A small industrial robot stands on a box 275 mm square, and this part is the bottom of that box, bolted to the customer's table; 1,500 are needed a year. Measured from the box's centre, two side walls 15 mm thick and 251 mm long stand on it at y ±130 mm, with M6 threads in their lower edges at x ±85 mm, and two end walls close against it at x ±125.5 mm, with holes for M6 at y ±70 mm, 10 mm above the table. Four M12 bolts come up through the table on a 190 mm square; the robot can tip the box with 650 N m and, once in a runaway, twist it with 1,200 N m.

The load comes in through the walls and leaves through four bolts. Tipping pulls two of them with 650 / (2 × 0.19) = 1.7 kN each. The runaway shears all four with 1,200 / (4 × 0.134) = 2.2 kN each.

A flat plate of 6061, 251 × 275 mm, does this without welding. I make it 20 mm thick. That gives the M12 threads 20 mm of length, and it puts the M6 threads for the end walls in the middle of the edge, 15 mm deep.

The side walls are held by four M6 screws from below. Their heads are countersunk, so the foot still lies flat on the table. The plate is milled from rolled plate, and the edge holes are drilled and tapped in a jig.

The part in build123d (millimetres):

```python
"""Pedestal foot, drawn upside down about the box's centre line: the side walls stand on z = 0, and z = 20 lies on the table."""

import math
from collections import namedtuple
from build123d import *

PEDESTAL_H = 255
DOWEL_PRESS = 0.02
COUNTERSINK = 13.5  # for ISO 10642 M6
Thread = namedtuple("Thread", "pitch core clear head key sink")
M = {3: Thread(0.5, 2.5, 3.4, 5.5, 2.5, 6.2), 4: Thread(0.7, 3.3, 4.5, 7, 3, 8), 5: Thread(0.8, 4.2, 5.5, 8.5, 4, 9.5),
     6: Thread(1, 5, 6.6, 10, 5, 11), 8: Thread(1.25, 6.8, 9, 13, 6, 15), 12: Thread(1.75, 10.2, 13.5, 18, 10, 26)}
Servo = namedtuple("Servo", "watts frame pilot pcd screw screws flange shaft neck out key stator brake length grams")
SERVO_400 = Servo(400, 60, 50, 70, 5, 4, 7, 14, 18.5, 33.5, 5, 66, 30, 120, 1500)
SERVO_100 = Servo(100, 40, 30, 46, 4, 2, 5, 8, 7.5, 15, 3, 44, 24, 86, 550)


def at(way, level, u=0, v=0):
    return Vector({"X": (level, u, v), "Y": (u, level, v), "Z": (u, v, level)}[way[-1]])


def sign(way):
    return -1 if way[0] == "-" else 1


def ring(pcd, count, start=0, about=(0, 0)):
    turns = [math.radians(start + 360 * k / count) for k in range(count)]
    return [(about[0] + pcd / 2 * math.cos(t), about[1] + pcd / 2 * math.sin(t)) for t in turns]


def grid(us, vs):
    return [(u, v) for u in us for v in vs]


def both(value):
    return -value, value


def oblong(u0, u1, v0, v1, r, top=None):
    """A rectangle's corners as circles (u, v, radius); top: another radius for the two upper ones."""
    top = top or r
    return [(u1 - r, v0 + r, r), (u1 - top, v1 - top, top), (u0 + top, v1 - top, top), (u0 + r, v0 + r, r)]


def moved(spots, by):
    return [(s[0] + by[0], s[1] + by[1], *s[2:]) for s in spots]


def grown(circles, by):
    return [(u, v, r + by) for u, v, r in circles]


def wrap(circles):
    """An outline as a band round circles, anticlockwise; a negative radius is a hollow.
    For each circle: centre, radius, the angle of the outward normal where the band arrives, and how far it turns there."""
    normals = [math.atan2(b[1] - a[1], b[0] - a[0]) - math.acos((a[2] - b[2]) / math.dist(a[:2], b[:2])) for a, b in zip(circles, circles[1:] + circles[:1])]
    turns = [(normals[k] - normals[k - 1]) % math.tau - math.tau * (c[2] < 0) for k, c in enumerate(circles)]
    return [(*c, normals[k - 1], turns[k]) for k, c in enumerate(circles)]


def polar(u, v, r, angle):
    return u + r * math.cos(angle), v + r * math.sin(angle)


def outline(circles, way="Z", level=0):
    """The face inside such a band."""
    arcs = [[at(way, level, *polar(u, v, r, a + t * f)) for f in (0, 0.5, 1)] for u, v, r, a, t in wrap(circles)]
    return Face(Wire([edge for a, b in zip(arcs, arcs[1:] + arcs[:1]) for edge in (Edge.make_three_point_arc(*a), Edge.make_line(a[2], b[0]))]))


def rounded(points):
    """Edges through points (u, v); a third number rounds that corner."""
    corners, edges = [Vector(p[:2]) for p in points], []
    last = corners[0]
    for before, here, after, p in zip(corners, corners[1:], corners[2:] + [None], points[1:]):
        if len(p) == 2:
            edges.append(Edge.make_line(last, here))
            last = here
            continue
        back, forth = (before - here).normalized(), (after - here).normalized()
        reach = p[2] / math.tan(math.radians(back.get_angle(forth)) / 2)
        edges += [Edge.make_line(last, here + back * reach), Edge.make_tangent_arc(here + back * reach, -back, here + forth * reach)]
        last = here + forth * reach
    return edges


def turned(profile, way="+Z", u=0, v=0):
    """A closed profile of (radius, level), revolved about the axis through (u, v)."""
    radial = at(way, 0, 1, 0)
    place = Plane(at(way, 0, u, v), x_dir=radial, z_dir=radial.cross(at(way, 1))).location
    return Solid.revolve(Face(Wire(rounded([*profile, profile[0][:2]]))).moved(place), 360, Axis(at(way, 0, u, v), at(way, 1)))


class Holes(namedtuple("Holes", "way level spots kind d depth through", defaults=(False,))):
    """Holes of a kind: "drill", "countersunk", "sink" (flat-bottomed), "ream" or "tap"; blind ones of the last two are drilled deeper."""

    def drilled(self):
        """Diameter and depth of the drill."""
        d, spare = (M[self.d].core, 3 * M[self.d].pitch) if self.kind == "tap" else (round(self.d - (0.2 if self.d < 13 else 0.5), 1), 1.5) if self.kind == "ream" else (self.d, 0)
        return d, self.depth + (0 if self.through else spare)

    def cutters(self):
        d, deep = self.drilled()
        mouth = [(COUNTERSINK / 2, 0), (d / 2, (COUNTERSINK - d) / 2)] if self.kind == "countersunk" else [(self.d / 2, 0)]
        steps = [(0, 0), *mouth, (self.d / 2, self.depth)]
        steps += [(d / 2, self.depth), (d / 2, deep)] if deep > self.depth else []
        steps += [(0, deep + (0 if self.through or self.kind == "sink" else d / 2 * math.tan(math.radians(20))))]
        return [turned([(r, self.level - sign(self.way) * z) for r, z in steps], self.way, *spot) for spot in self.spots]


def cutters(features):
    return [solid for feature in features for solid in feature.cutters()]


def tapped(way, level, spots, m, depth, through=False):
    return Holes(way, level, spots, "tap", m, depth, through)


def motor_ring(servo, about=(0, 0)):
    return ring(servo.pcd, servo.screws, 45, about)


FOOT_BOLTS = grid(both(88), both(88))
FOOT_DOWELS = [(96, -55), (96, 55)]
FOOT_DOWEL = 6
HATCH = oblong(-126, 66, -61, 61, 24)
HATCH_RIM = 11
HATCH_SCREWS = [(-131.5, 0), (71.5, 0), *grid((-50, 30), both(66.5))]
PANEL = oblong(-63, 63, 22, 178, 8, 18)
PANEL_SCREWS = grid(both(58), (40, 100, 160))
BUFFER_X = 56
BUFFER = (16, 80, 15.5)
LEDGE_X, LEDGE_W = BUFFER_X - BUFFER[0] / 2, 51
DECK_PLATE = oblong(-LEDGE_X, LEDGE_X, -LEDGE_W, LEDGE_W, 10.5)
DECK_SCREWS = grid(both(38), both(41))
J3_PLATE = oblong(-49, 49, -35, 35, 10)  # about the motor
J3_PLATE_SCREWS = grid(both(41), both(22))
J5_PLATE = oblong(-27, 27, -35, 35, 8)  # about the motor
J5_PLATE_SCREWS = grid(both(17), both(29))
Plate = namedtuple("Plate", "circles t windows holes", defaults=((), ()))


def through(t, spots, d):
    return Holes("+Z", t, spots, "drill", d, t, True)


def slots(spots, m, along):
    return [[(u + along[0], v + along[1], M[m].clear / 2), (u - along[0], v - along[1], M[m].clear / 2)] for u, v in spots]


PEDESTAL, PEDESTAL_X, SLAB_T, BOARD_T = 275, -20, 20, 12
SIDE_T = 15
PEDESTAL_IN, SIDE_IN, PEDESTAL_UP = PEDESTAL / 2 - BOARD_T, PEDESTAL / 2 - SIDE_T, PEDESTAL_H / 2 - SLAB_T  # half the inside's length, width and height
PEDESTAL_EDGE = SIDE_IN + SIDE_T / 2
WEB_SCREWS = (-76, 0, 76)
SLAB_TO_SIDE, END_TO_SIDE, END_TO_SLAB = both(85), both(92), both(70)
SLAB_SCREWS = grid(SLAB_TO_SIDE, both(PEDESTAL_EDGE))
TABLE_BOLTS = grid(both(95), both(95))  # M12, put in from under the table


def countersunk(t, spots):
    return Holes("+Z", t, spots, "countersunk", M[6].clear, t, True)


def edge_taps(axis, half, spots):
    return [tapped(s + axis, level, spots, 6, 15) for s, level in zip("-+", both(half))]


def pedestal_slab(*holes):
    return Plate(oblong(-PEDESTAL_IN, PEDESTAL_IN, -PEDESTAL / 2, PEDESTAL / 2, 0.5), SLAB_T, (),
                 [countersunk(SLAB_T, SLAB_SCREWS), *edge_taps("X", PEDESTAL_IN, grid(END_TO_SLAB, [SLAB_T / 2])), *holes])


def pedestal_wall(half):
    return oblong(-half, half, -PEDESTAL_UP, PEDESTAL_UP, 0.5)


END_SCREWS = [*grid(both(PEDESTAL_EDGE), END_TO_SIDE), *grid(END_TO_SLAB, both(PEDESTAL_UP + SLAB_T / 2))]
PANEL_T, PLUG_AT, PLUG_SCREWS = 4, (-13, 100), grid(both(16), both(51.5))  # size 16B heavy-duty connector
AIR_INLETS = grid([-45], (150, 124, 98))  # two lines to the forearm, and the purge
BOARD_AT = (31, 131)
BOARD_SCREWS = grid(both(15), both(25))
PACK_AT = (31, 67)
PACK_SCREWS = grid([0], both(30))
PACK_LEADS = (31, 79)
PACK_BUSH = 8
EARTH_AT = (-45, 52)
TOOL_W, TOOL_T, TOOL_REAR, TOOL_TOP, TOOL_UNDER = 34, 10, -31, 4, -8
SPINE_X, SPINE_END = 17, -207
GUSSET_T = 4
GUSSET_SPINE, GUSSET_TOP = grid([SPINE_X + TOOL_T / 2], (-47, -79)), grid((-24, 0), [TOOL_UNDER + TOOL_T / 2])
OPTICS_X = 88
BLOCK_SCREWS = grid([0], (-102, -58))
VALVE_SCREWS = grid([0], (-188, -172))
LIGHT, LIGHT_PLATE_T, LIGHT_SCREWS = (93, 50, 28), 3, ring(74, 4, 45, (OPTICS_X, 0))  # outside, bore, height
LIGHT_LEAD, LIGHT_GRIP = (OPTICS_X + 12, 35), (8, 12)  # where the light's lead leaves it; diameter and height of its cord grip
LIGHT_PLATE_SCREWS = grid([SPINE_X + TOOL_T / 2], both(20))
PLATES = {
    "Pedestal top": pedestal_slab(tapped("+Z", SLAB_T, moved(FOOT_BOLTS, (-PEDESTAL_X, 0)), 12, SLAB_T, True),
                                  Holes("+Z", SLAB_T, moved(FOOT_DOWELS, (-PEDESTAL_X, 0)), "ream", FOOT_DOWEL - DOWEL_PRESS, 8)),
    "Pedestal foot": pedestal_slab(tapped("+Z", SLAB_T, TABLE_BOLTS, 12, SLAB_T, True)),
    "Pedestal side": Plate(pedestal_wall(PEDESTAL_IN), SIDE_T, (), [countersunk(SIDE_T, grid([0], WEB_SCREWS)), *edge_taps("X", PEDESTAL_IN, grid(END_TO_SIDE, [SIDE_T / 2])),
                                                                    *edge_taps("Y", PEDESTAL_UP, grid(SLAB_TO_SIDE, [SIDE_T / 2]))]),
    "Pedestal web": Plate(pedestal_wall(SIDE_IN), BOARD_T, (), edge_taps("X", SIDE_IN, grid(WEB_SCREWS, [BOARD_T / 2]))),
    "Pedestal end": Plate(oblong(-PEDESTAL / 2, PEDESTAL / 2, -PEDESTAL_H / 2, PEDESTAL_H / 2, 0.5), BOARD_T, (), [countersunk(BOARD_T, END_SCREWS)]),
    "Bottom cover": Plate(grown(HATCH, HATCH_RIM - 0.5), 1.5, (), [through(1.5, HATCH_SCREWS, M[4].clear)]),
    "Connector plate": Plate(PANEL, PANEL_T, [moved(oblong(-17.5, 17.5, -43, 43, 2), PLUG_AT)], [
        through(PANEL_T, PANEL_SCREWS, M[4].clear), through(PANEL_T, [PACK_LEADS], PACK_BUSH), tapped("+Z", PANEL_T, [*moved(PLUG_SCREWS, PLUG_AT), EARTH_AT], 4, PANEL_T, True),
        tapped("+Z", PANEL_T, AIR_INLETS, 5, PANEL_T, True), tapped("+Z", PANEL_T, moved(BOARD_SCREWS, BOARD_AT) + moved(PACK_SCREWS, PACK_AT), 3, PANEL_T, True)]),
    "Deck cover": Plate(grown(DECK_PLATE, -0.5), 1.5, (), [through(1.5, DECK_SCREWS, M[4].clear)]),
    "J3 motor plate": Plate(J3_PLATE, 5, slots(J3_PLATE_SCREWS, 5, (0, 2.5)), [through(5, [(0, 0)], SERVO_400.pilot + 0.3), tapped("+Z", 5, motor_ring(SERVO_400), 5, 5, True)]),
    "J5 motor plate": Plate(J5_PLATE, 4, slots(J5_PLATE_SCREWS, 4, (2, 0)), [through(4, [(0, 0)], SERVO_100.pilot + 0.3), tapped("+Z", 4, motor_ring(SERVO_100), 4, 4, True)]),
    "Tool gusset": Plate([(SPINE_X + TOOL_T - 1, -110, 1), (SPINE_X + TOOL_T - 1, TOOL_TOP - 1, 1), (TOOL_REAR + 1, TOOL_TOP - 1, 1), (TOOL_REAR + 2, -58, 2), (-10, -109, 2)],
                         GUSSET_T, (), [through(GUSSET_T, GUSSET_SPINE + GUSSET_TOP, M[4].clear)]),
    "Tool spine": Plate(oblong(-TOOL_W, TOOL_W, SPINE_END, TOOL_UNDER, 0.5), TOOL_T, (), [
        through(TOOL_T, BLOCK_SCREWS, M[5].clear), through(TOOL_T, VALVE_SCREWS, M[4].clear),
        *(tapped(way, y, [(z, TOOL_T / 2) for _, z in GUSSET_SPINE], 4, 9) for way, y in (("-X", -TOOL_W), ("+X", TOOL_W))),
        tapped("-Y", SPINE_END, [(y, TOOL_T / 2) for _, y in LIGHT_PLATE_SCREWS], 4, 9)]),
    "Light plate": Plate([(OPTICS_X, 0, LIGHT[0] / 2 - 2), (SPINE_X + 3, 27, 3), (SPINE_X + 3, -27, 3)], LIGHT_PLATE_T, (), [
        through(LIGHT_PLATE_T, [(OPTICS_X, 0)], LIGHT[1]), through(LIGHT_PLATE_T, [LIGHT_LEAD], LIGHT_GRIP[0] + 1),
        through(LIGHT_PLATE_T, LIGHT_SCREWS, M[3].clear), through(LIGHT_PLATE_T, LIGHT_PLATE_SCREWS, M[4].clear)]),
}
plate = PLATES["Pedestal foot"]

with BuildPart() as piece:
    extrude(outline(plate.circles), plate.t, dir=(0, 0, 1))
    if plate.windows:
        extrude([outline(window) for window in plate.windows], plate.t, dir=(0, 0, 1), mode=Mode.SUBTRACT)
    add(cutters(plate.holes), mode=Mode.SUBTRACT)

result = piece.part
```
